This is the pressure tube and running track of a rodless air cylinder. Heights count from its underside, sideways sizes from its middle.

- Length 425 mm between two caps. Each cap enters the bore with a 24.8 mm plug and an O-ring 25.8 mm across, and is held by four M4 screws reaching 9.8 mm in, on a 33 mm square centred 21 mm up.
- 25 mm pistons run 25.5 mm up, at 7.6 bar.
- A 3 mm neck travels through the top. A polyurethane band 5.8 mm wide at its flat shoulders closes the opening from inside, with barbs 4.5 mm across that fold in to pass through it; a steel strip 8 × 0.15 mm covers it 41 mm up, lying on two magnet strips 1.5 × 1 mm.
- Bars with 90° points, 5 mm wide, slide along top and bottom 14 mm off the middle. Two carriages load them with 750 N each.
- The guides leave a 43.4 mm square opening.
- 6.5 mm switches fit into both sides and the underside.
- Dusty air; 1,000 a year.

Almost everything here runs the full length, so the barrel is an extrusion in 6063-T6, 42 mm square, which leaves 0.7 mm to the guides. The die leaves the slot bridged, and it is slit afterwards.

The throat is 4 mm wide for the 3 mm neck. Below it the band's seat widens to flat shoulders 6 mm across, so pressure cannot wedge the band through.

The slot lets pressure bend the section open. The weakest wall, between the bore and a corner of the side switch slot, is 4.2 mm. At 7.6 bar it carries about 180 N mm per mm of length: 180 / (4.2² / 6) = 61 MPa, well below yield.

The grooves for the bars are 2.5 mm deep. Both bore ends have a 0.9 mm chamfer, opening to 26.8 mm, so the 25.8 mm O-ring enters without being cut. The M4 threads are 12 mm deep. Bare aluminium wears under the seals and bars, the sooner in dusty air, so the barrel is hard anodised, 25 µm thick, after it is slit and its ends are machined. The layer narrows the bore by about 0.025 mm, which leaves the caps' plugs 0.175 mm of play. The M4 threads are plugged meanwhile, since the layer would take 0.05 mm off their pitch diameter.

CAD program (build123d, mm):

```python
"""Barrel, drawn before it is hard anodised 0.025 mm thick."""

import math
from build123d import *

BORE = 25
SQUARE, CORNER_R = 42, 2
AXIS_Z = 25.5  # the bore lies level with the ports
STROKE = 65
TANDEM = 200  # between carriage centres
DEAD_LENGTH = 100  # end face to carriage centre at the end of the stroke
CAP = 20
LENGTH = 2 * DEAD_LENGTH + TANDEM + STROKE
BARREL = LENGTH - 2 * CAP
MID = SQUARE / 2
LEAD = 0.3  # lead-in of holes and threads, and broken edges
EDGE_R = 0.4  # corners of extrusions
DRILL_POINT = 140
M_MAIN = 4
PITCH = {2.5: 0.45, 3: 0.5, 4: 0.7}
MAIN_CORE = M_MAIN - PITCH[M_MAIN]
VEE_AT, VEE_DEPTH = 14, 2.5  # from the middle of each face
RECESS_Z, RECESS_W, RECESS_DEPTH = 27.5, 5, 1.5
SENSOR_Z, SENSOR_MOUTH, SENSOR_DEPTH = 17.5, 5.2, 5
SENSOR_W, SENSOR_LIP = 6.5, 1.2  # T-slots for 6.5 mm cylinder switches
DUCT_Y, DUCT_Z, DUCT_D = 8.5, 8.5, 5  # passages for single-end porting, blanked by the caps
SCREW_SQUARE = 33  # the caps' screws: 4 x M4 on a 33 mm square
BARREL_THREAD, BORE_LEAD = 12, 0.9
SEAT_W, SEAT_STEP, THROAT_W = 7.6, 0.2, 4  # the band's seat, with a step for its lips, and the throat
FLANK_W, FLANK_ANGLE, SHOULDER_W, SHOULDER_Z = 6.2, 35, 6, 39  # the lips seal on the flanks; flat shoulders keep the band from wedging through the throat
THROAT_Z, RELEASE_Z, RELEASE = 39.2, 39.5, 30  # above the throat the slot flares, and lets the barbs slide out
BED_W, BED_Z = 8.6, 41  # bed of the cover strip
TAPE_T = 1
LEDGE_Z = BED_Z - TAPE_T
SEAT_Z = AXIS_Z + math.sqrt(BORE**2 - SEAT_W**2) / 2
CORNERS = [(y * SCREW_SQUARE / 2, MID + z * SCREW_SQUARE / 2) for y in (-1, 1) for z in (-1, 1)]
HANG = (Align.CENTER, Align.CENTER, Align.MAX)


def point_of(d):
    """How far a drill's point runs ahead of its full diameter."""
    return d / 2 / math.tan(math.radians(DRILL_POINT / 2))


def lean(length, degrees):
    return length * math.tan(math.radians(degrees))


def outline(points, plane=Plane.XY):
    """A closed sketch through the points."""
    with BuildSketch(plane) as sketch:
        with BuildLine():
            Polyline(*points, close=True)
        make_face()
    return sketch.sketch


def both_sides(half):
    """An outline from its right half."""
    return [*half, *[(-u, v) for u, v in reversed(half) if u]]


def hole(*steps, lead=LEAD, flat=False):
    """The room of a stepped hole down -z; each step is (diameter, depth)."""
    points, top = [(0, 0), (steps[0][0] / 2 + lead, 0)], lead
    for d, depth in steps:
        points += [(d / 2, -top), (d / 2, -depth)] if top else [(d / 2, -depth)]
        top = depth
    points.append((0, -top - (0 if flat else point_of(steps[-1][0]))))
    with BuildPart() as room:
        revolve(outline(points, Plane.XZ), Axis.Z)
    return room.part


def facing(at, normal):
    """The place of a hole, screw or pin on the face with that outward normal."""
    return Location(Plane(origin=at, z_dir=normal))


def seat_side(play=0):
    """One side of the band's seat: step, flank, shoulder and the throat's lead-in. The band has play beside its shoulders."""
    lip, flank, step = SEAT_W / 2, FLANK_W / 2 - play, SEAT_Z + SEAT_STEP
    return [(lip, SEAT_Z), (lip, step), (flank, step + lean(lip - flank, FLANK_ANGLE)), (SHOULDER_W / 2 - play, SHOULDER_Z),
            (THROAT_W / 2 + THROAT_Z - SHOULDER_Z, SHOULDER_Z), (THROAT_W / 2, THROAT_Z)]


def barrel_section(slit=True):
    """The extrusion leaves the die with its slot bridged, and is slit afterwards."""
    vee = [(MID, -VEE_DEPTH), (MID, VEE_DEPTH), (MID - VEE_DEPTH, 0)]
    sensor = both_sides([(SENSOR_MOUTH / 2, 0), (SENSOR_MOUTH / 2, SENSOR_LIP), (SENSOR_W / 2, SENSOR_LIP), (SENSOR_W / 2, SENSOR_DEPTH)])
    seat = both_sides(seat_side())
    slot = both_sides([(THROAT_W / 2, THROAT_Z), (THROAT_W / 2, RELEASE_Z), (THROAT_W / 2 + lean(LEDGE_Z - RELEASE_Z, RELEASE), LEDGE_Z), (BED_W / 2, LEDGE_Z), (BED_W / 2, BED_Z)])
    with BuildSketch() as section:
        with Locations((0, MID)):
            RectangleRounded(SQUARE, SQUARE, CORNER_R)
            with PolarLocations(0, 4), Locations((0, -VEE_AT), (0, VEE_AT)):
                add(outline(vee), mode=Mode.SUBTRACT)
        with Locations((-MID, RECESS_Z), (MID, RECESS_Z)):
            Rectangle(2 * RECESS_DEPTH, RECESS_W, mode=Mode.SUBTRACT)
        with Locations(Location((0, 0)), Location((MID, SENSOR_Z), 90), Location((-MID, SENSOR_Z), -90)):
            add(outline(sensor), mode=Mode.SUBTRACT)
        reach = {v: sorted((abs(v.X), abs(v.Y - MID))) for v in section.vertices()}
        fillet([v for v, (along, out) in reach.items() if math.isclose(out, MID) and along < MID - CORNER_R - EDGE_R], EDGE_R)
        with Locations((0, SQUARE)):
            Rectangle(BED_W, 2 * (SQUARE - BED_Z), mode=Mode.SUBTRACT)
        with Locations((0, AXIS_Z)):
            Circle(BORE / 2, mode=Mode.SUBTRACT)
        add(outline(seat), mode=Mode.SUBTRACT)
        if slit:
            add(outline(slot), mode=Mode.SUBTRACT)
        with Locations((-DUCT_Y, DUCT_Z), (DUCT_Y, DUCT_Z)):
            Circle(DUCT_D / 2, mode=Mode.SUBTRACT)
        with Locations(*CORNERS):
            Circle(MAIN_CORE / 2, mode=Mode.SUBTRACT)
    return section.sketch


with BuildPart() as barrel:
    extrude(Plane.YZ * barrel_section(), BARREL, dir=(1, 0, 0))
    for x, out in ((0, -1), (BARREL, 1)):
        with Locations(*[facing((x, y, z), (out, 0, 0)) for y, z in CORNERS]):
            add(hole((M_MAIN, BARREL_THREAD), flat=True), mode=Mode.SUBTRACT)
        with Locations(facing((x, 0, AXIS_Z), (out, 0, 0))):  # lead-in for the seals
            Cone(BORE / 2 - BORE_LEAD, BORE / 2 + BORE_LEAD, 2 * BORE_LEAD, align=HANG, mode=Mode.SUBTRACT)

result = barrel.part
```
